- Ends the waist travel of a robot arm at ±170° if the controller fails. It may be ruined in doing so, but must be quick to replace.
- Datum: centre of the floor of a pocket in the iron foot, 268 mm from the waist axis; z up.
- The pocket is 32.1 mm wide along the direction of travel, 65 mm deep and open outward. Its inner end is 22 mm from the datum and has corners of 9.5 mm radius. From z = 40 it widens to 68 mm.
- An M10 set screw enters from one side at z = 20.
- A polyurethane buffer, 30 × 12 mm with an M6 × 8 stud, goes on each side at z = 106. The turning lug strikes it there.
- Room above the pocket: up to z = 200.
- An overrun brings up to 700 J; the lug may see 25 kN at most.
- Indoors; 30 a year.

The post has to give way before the casting does, so I want a ductile steel and one place where it bends. Hot-rolled bar of 32 mm may be half a millimetre too thick for the pocket, and cold-drawn bar is much stronger than I reckon with below. So the post is milled to 32 mm (+0/−0.1) from hot-rolled S235 square bar of 35 mm, and fits the pocket once its long edges are rounded to 4 mm. It is 125 mm long, which leaves metal above the buffers.

Two milled notches from z = 40 to 85 leave a neck 18 mm thick and 32 mm wide. Corners of 7.5 mm radius keep it from tearing at the ends. The hinge forms about 58 mm below the buffer: 32 × 18²/4 × 235 MPa = 0.61 kN m, so it yields at 10 kN, or about 12 kN with the usual strength of such bar. That is half of what the lug may see. The energy, 700 J, needs a large bend and is to be tested.

One M6 thread right through takes both buffer studs. A dimple 11 mm wide and 3 mm deep receives the set screw, so the post can't lift or slide outward, yet comes out with one key. Paint keeps off rust above z = 40. The lowest 40 mm stays bare and is greased, since a coat of 0.06 mm on each side would take more than the 0.1 mm of play.

CAD program (CadQuery, mm):

```python
"""Waist stop."""

import cadquery as cq

CLEAR = {3: 3.4, 4: 4.5, 5: 5.5, 6: 6.6, 8: 9, 10: 11, 12: 13.5, 16: 17.5, 20: 22}
side, high = 32, 125
neck = (40, 85, 18)
blend = 7.5
screw_z, dimple = 20, 3
buffer_z = 106
half = side / 2


def stop_notch(way):
    """Drawn in y and z; they leave the neck."""
    low, top, t = neck
    return (
        cq.Workplane("YZ", origin=(-half, way * (t / 2 + side) / 2, (low + top) / 2))
        .rect(side - t / 2, top - low)
        .extrude(side)
        .edges("|X")
        .fillet(blend)
    )


stop = (
    cq.Workplane("XY")
    .rect(side, side)
    .extrude(high)
    .edges("|Z")
    .fillet(4)
    .cut(stop_notch(-1))
    .cut(stop_notch(1))
)

buffer_hole = cq.Workplane("XZ", origin=(0, half, buffer_z)).circle(6 / 2).extrude(side)
screw_dimple = cq.Workplane("XZ", origin=(0, half, screw_z)).circle(CLEAR[10] / 2).extrude(dimple)

result = stop.cut(buffer_hole).cut(screw_dimple)
```
